This piece closes one side of a magnetic piston in a 10 mm bore. The same piece must serve both sides, so 6,000 a year.

Datum is the face of the magnet stack, a 9.6 mm yoke. A 3.97 mm shaft stands out 1.2 to 1.8 mm from it and continues as M3 to about 6 mm. Next to the yoke sits either a rubber seal or a felt ring, on a 6.4 mm seat, up to 1.5 wide. A split bearing ring, 8 mm inside and 1.5 wide, has to be held too. The last is a urethane bumper, 9 x 4.5 x 1 mm, whose outer face must lie at 5.4 mm.

Beyond that the cylinder's cap has a 6.5 mm air passage, at least 10 mm deep, that you may enter while leaving air room to flow. No air may leak along the shaft. Tightening torque is 0.25 N m.

Everything but the shaft sits on the outside, so one chucking from brass bar turns the whole profile true to the pilot bore.

From the stack outward come a 6.4 step, 1.6 wide, for seal or felt; a 0.6 land at 9.6; a groove 8 across and 1.6 wide for the bearing ring; and a second land that ends at 4.4. The bumper then sits on a 4.5 neck, 1 mm long, behind a 5.6 head that it is stretched over.

The head reaches 4.6 mm further, into the cap's passage, with 0.45 mm around it for air. That length lets the M3 hole be blind: it is threaded to 7.1 and drilled to 8.4 at its point, and metal remains below the screwdriver slot. So the shaft has full thread and no leak path. Nickel plating finishes it.

The part in CadQuery (millimetres):

```python
"""Piston end. The face on the stack is z = 0."""

import math
import cadquery as cq

STROKE = 200
END_GAP = 1.5  # slider to cap at each end of the rated stroke
TRAVEL = STROKE + 0.4  # from bumper to bumper: the stroke is held to +1 / 0
BREAK = 0.2  # broken edge
LEAD = 0.3  # lead-in chamfer
DRILL_POINT = 140
SLIDER_L = 38
TUBE_L = STROKE + SLIDER_L + 2 * END_GAP
TUBE_BORED = 4.3
RAMP = 0.6  # length of the cone from the crests to the bore, which leads in the piston seal and the gasket
NOSE_LAND = 0.6
GASKET_GROOVE_W = 1.3
GASKET_START = TUBE_BORED + RAMP
SPIGOT_L = GASKET_START + GASKET_GROOVE_W + NOSE_LAND
MAGNETS, MAGNET_T, YOKE_T = 3, 3, 1.8
STACK_PITCH = MAGNET_T + YOKE_T
STACK_L = MAGNETS * STACK_PITCH + YOKE_T
STACK_BORE = 4
PISTON_L = TUBE_L - 2 * SPIGOT_L - TRAVEL  # over the bumpers
BUMPER_T = 1
PISTON_D = 9.6
PISTON_END_L = (PISTON_L - STACK_L) / 2 - BUMPER_T
STEP_D, STEP_L = 6.4, 1.6  # seat of the seal or the felt ring
LAND_L = 0.6
BAND_GROOVE_D, BAND_GROOVE_W = 8, 1.6
NECK_D, HEAD_D, HEAD_L, HEAD_CHAMFER = 4.5, 5.6, 4.6, 0.5  # the bumper's button
SLOT_W, SLOT_DEPTH = 1, 0.8  # for a screwdriver
PISTON_TIP = PISTON_END_L + BUMPER_T + HEAD_L
PILOT_DEPTH, PISTON_THREAD_DEPTH, PISTON_DRILLED = 1.8, 7.1, 7.9
SHAFT_THREAD = 3
SHAFT_PITCH = 0.5


def point_length(d):
    """Length of a drill's point."""
    return d / 2 / math.tan(math.radians(DRILL_POINT / 2))


def turned(*corners):
    """The solid revolved about Z from (diameter, z) corners."""
    section = cq.Workplane("XZ").polyline([(d / 2, z) for d, z in corners]).close()
    return section.revolve(360, (0, 0), (0, 1))


band, head, core = STEP_L + LAND_L, PISTON_END_L + BUMPER_T, SHAFT_THREAD - SHAFT_PITCH
end = turned(
    (0, 0), (STEP_D - 2 * LEAD, 0), (STEP_D, LEAD), (STEP_D, STEP_L), (PISTON_D, STEP_L), (PISTON_D, band),
    (BAND_GROOVE_D, band), (BAND_GROOVE_D, band + BAND_GROOVE_W), (PISTON_D, band + BAND_GROOVE_W),
    (PISTON_D, PISTON_END_L - BREAK), (PISTON_D - 2 * BREAK, PISTON_END_L), (NECK_D, PISTON_END_L), (NECK_D, head),
    (HEAD_D, head), (HEAD_D, PISTON_TIP - HEAD_CHAMFER), (HEAD_D - 2 * HEAD_CHAMFER, PISTON_TIP), (0, PISTON_TIP))
# pilot bore and blind thread for the shaft
bore = turned(
    (0, 0), (STACK_BORE + 2 * BREAK, 0), (STACK_BORE, BREAK), (STACK_BORE, PILOT_DEPTH), (SHAFT_THREAD, PILOT_DEPTH),
    (SHAFT_THREAD, PISTON_THREAD_DEPTH), (core, PISTON_THREAD_DEPTH), (core, PISTON_DRILLED),
    (0, PISTON_DRILLED + point_length(core)))
slot = cq.Workplane("XY", origin=(0, 0, PISTON_TIP)).rect(PISTON_D, SLOT_W).extrude(-SLOT_DEPTH)

result = end.cut(bore).cut(slot)
```
